- Toothed sheet for the rotor of a 1.8 degree stepper motor. Sheets are stacked into four cups, 13 mm long, beside ring magnets.
- Datum: shaft axis.
- Shaft: 12 mm seat with a keyway 3 mm wide, its floor 5 mm from the axis. All four cups use this one keyway.
- Two of the cups go on turned over, and their teeth must then stand half a pitch from the others.
- Stator: 35.16 mm bore, teeth 7.2 degrees apart; running gap 0.08 mm.
- Magnets: 32 mm outside, 12.2 mm bore, bonded to the cups' ends.
- Sheets must lock to each other. The rim is finished on the shaft.
- Proof torque 4.2 N m, shared by 104 sheets. Up to 1,000 rpm.
- 500,000 a year.

Fifty teeth at 7.2 degrees match the stator and give 200 steps a turn. The gaps between them are 1.35 mm wide and, once the rim is ground, 0.9 mm deep, which leaves teeth about 0.85 mm wide at the rim.

One die makes every cup. The tab in the bore lies 1.8 degrees, a quarter of a pitch, from the nearest tooth. Turned over, the same sheet stands 1.8 degrees the other way, so the two kinds of cup differ by the half pitch that is asked for.

The tab is 2.98 mm wide, with 0.02 mm of play in the keyway, and clears its floor by 0.2 mm. At proof torque each tab carries only about 7 N.

The sheet is 0.5 mm electrical steel, which keeps losses low as the teeth pass the poles. Four pegs of 2 mm at 12 mm radius lock each sheet to the next. The rim is punched at 35.2 mm and ground to 35 mm on the finished rotor. Its 0.03 mm of play on the shaft lets a sheet sit 0.015 mm off centre. Punched at 35 mm, the rim would clean up only at 34.97 mm and widen the running gap from 0.08 to 0.095 mm; the 0.1 mm of stock all round covers that. The floors of the gaps lie 16.6 mm from the axis, so the gaps are 1 mm deep before grinding.

The model, in CadQuery:

```python
"""Rotor lamination as punched, with stock on its rim for grinding."""

import math
import cadquery as cq

SHEET = 0.5
TOOTH_GAP = 1.35
DIMPLE_D, DIMPLE_H, DIMPLE_GRIP = 2, 0.25, 0.02  # half-sheared pegs lock sheet to sheet
ROTOR_D, ROTOR_TEETH, ROTOR_GAP_DEEP = 35, 50, 0.9  # as ground on the shaft
RIM_STOCK = 0.1  # on the radius, for grinding
ROTOR_BORE_D, ROTOR_DIMPLE_AT = 12.03, 12
KEY_W, KEY_AT = 2.98, 5.2  # a tab in the bore clocks each sheet in the shaft's keyway
TOOTH_PITCH = 360 / ROTOR_TEETH
TOOTH_LEAD = TOOTH_PITCH / 4  # from the tab to the nearest tooth, so that a cup turned over stands half a tooth on


def turned(point, degrees):
    """The point turned about the axis; what follows x and y is kept."""
    c, s = math.cos(math.radians(degrees)), math.sin(math.radians(degrees))
    return (point[0] * c - point[1] * s, point[0] * s + point[1] * c, *point[2:])


ROTOR_DIMPLES_AT = [turned((ROTOR_DIMPLE_AT, 0), 90 * k) for k in range(4)]
ROTOR_GAP_ANGLES = [TOOTH_LEAD + (k + 0.5) * TOOTH_PITCH for k in range(ROTOR_TEETH)]


def interlock(places, last):
    """Pegs and pits of a sheet in a stack; the last sheet has holes for the pegs, so that the stack ends flat."""
    pits = cq.Workplane("XY").pushPoints(places).circle(DIMPLE_D / 2).extrude(SHEET if last else DIMPLE_H)
    pegs = (
        cq.Workplane("XY", origin=(0, 0, SHEET))
        .pushPoints(places)
        .circle((DIMPLE_D + DIMPLE_GRIP) / 2)
        .extrude(DIMPLE_H)
    )
    return pits, pegs


last = False

gaps = (
    cq.Workplane("XY")
    .polarArray(ROTOR_D / 2, ROTOR_GAP_ANGLES[0], 360, ROTOR_TEETH)
    .slot2D(2 * ROTOR_GAP_DEEP, TOOTH_GAP)
    .extrude(SHEET)
)
key = cq.Workplane("XY").center(KEY_AT + KEY_W / 2, 0).rect(KEY_W, KEY_W).extrude(SHEET)
pits, pegs = interlock(ROTOR_DIMPLES_AT, last)

sheet = (
    cq.Workplane("XY")
    .circle(ROTOR_D / 2 + RIM_STOCK)
    .circle(ROTOR_BORE_D / 2)
    .extrude(SHEET)
    .cut(gaps)
    .union(key)
    .cut(pits)
)
if not last:
    sheet = sheet.union(pegs)

result = sheet
```
